A robot's gear drive slows its motor through stages of 2.3 to 1 on two parallel steel pins, 2.5 mm thick and 11.8 mm apart, and one design of idling gear must serve in two places, 80,000 a year in all. With z = 0 at the near face of its driven teeth, it is driven there by a 10-tooth pinion (module 0.7, 20°, shifted 0.4), and it drives a 23-tooth wheel that lies at z = 3.8 to 5.6 in one place and at z = 2.2 to 5.5 in the other. A jammed road wheel puts 28 N on its driving teeth and 14 N on its driven ones; it runs in grease, with free length on the pin from z = -0.95 to 5.8.

The ratio and the mating pinion settle the teeth: 23 driven and 10 driving, both module 0.7. One shape fits both places if the pinion runs up to z = 5.65, past the far side of either mating wheel.

Acetal slides well on steel and bears the load. The driven teeth are 1.8 mm wide and carry 14 / 1.8 = 7.8 N per mm; the pinion carries 28 / 3.3 = 8.5 where it meets the wider wheel. Rounded roots ease the stress there. The pinion's teeth are shifted by 0.4 of the module, since ten plain ones would be undercut.

The 2.7 mm bore runs free on the pin and leaves 1.5 mm of wall under the pinion's roots. A 4.4 mm hub, 0.8 long, takes the thrust close to the axis and keeps the wheel off its neighbour. The mould parts between wheel and pinion, so each set of teeth lies in one half and stays true.

The model, in CadQuery:

```python
"""Compound gear."""

from math import acos, cos, hypot, pi, radians, sin, tan
import cadquery as cq

LEAD_IN = 0.3
SPUR_MODULE = 0.7
PRESSURE = radians(20)
BACKLASH = 0.1
PINION_TEETH = 10
WHEEL_TEETH = 23
PINION_SHIFT, ROOT_ROUND = 0.4, 0.3  # in modules
PINION_RADII = (2.85, 4.4)
WHEEL_RADII = (7.25, 8.8)
FACE = 1.8
STAGE = 3.8
HUB_D, HUB_L, GEAR_BORE = 4.4, 0.8, 2.7
COMPOUND_L = STAGE + FACE + 0.05


def polar(radius, angle):
    return radius * cos(angle), radius * sin(angle)


def involute(angle):
    return tan(angle) - angle


def half_tooth(module, teeth, shift, radius):
    """Half the angle that a tooth fills at this radius, without backlash."""
    base = module * teeth / 2 * cos(PRESSURE)
    return (pi / 2 + 2 * shift * tan(PRESSURE)) / teeth + involute(PRESSURE) - involute(acos(min(base / radius, 1)))


def spur_gear(module, teeth, shift, root, tip, width):
    """Involute teeth with round roots, one of them on +x."""
    base = module * teeth / 2 * cos(PRESSURE)
    middle = (base + tip) / 2
    thinning = BACKLASH / 2 / (module * teeth)
    at_base, at_middle, at_tip = [half_tooth(module, teeth, shift, r) - thinning for r in (base, middle, tip)]
    pitch = 2 * pi / teeth

    outline = cq.Workplane("XY").moveTo(*polar(root, -at_base))
    for i in range(teeth):
        a = i * pitch
        outline = (
            outline
            .lineTo(*polar(base, a - at_base))
            .threePointArc(polar(middle, a - at_middle), polar(tip, a - at_tip))
            .lineTo(*polar(tip, a + at_tip))
            .threePointArc(polar(middle, a + at_middle), polar(base, a + at_base))
            .lineTo(*polar(root, a + at_base))
            .threePointArc(polar(root, a + pitch / 2), polar(root, a + pitch - at_base))
        )
    return (
        outline.close()
        .extrude(width)
        .edges("|Z")
        .filter(lambda e: hypot(e.Center().x, e.Center().y) < root + 0.01)
        .fillet(ROOT_ROUND * module)
    )


wheel = spur_gear(SPUR_MODULE, WHEEL_TEETH, 0, *WHEEL_RADII, FACE)
pinion = spur_gear(SPUR_MODULE, PINION_TEETH, PINION_SHIFT, *PINION_RADII, COMPOUND_L).rotate(
    (0, 0, 0), (0, 0, 1), 180 / PINION_TEETH
)
hub = cq.Workplane("XY").circle(HUB_D / 2).extrude(-HUB_L)
bore = cq.Workplane("XY", origin=(0, 0, -HUB_L - 1)).circle(GEAR_BORE / 2).extrude(HUB_L + COMPOUND_L + 2)

result = (
    wheel.union(pinion)
    .union(hub)
    .cut(bore)
    .faces("<Z")
    .edges(cq.selectors.RadiusNthSelector(0))
    .chamfer(LEAD_IN)
)
```
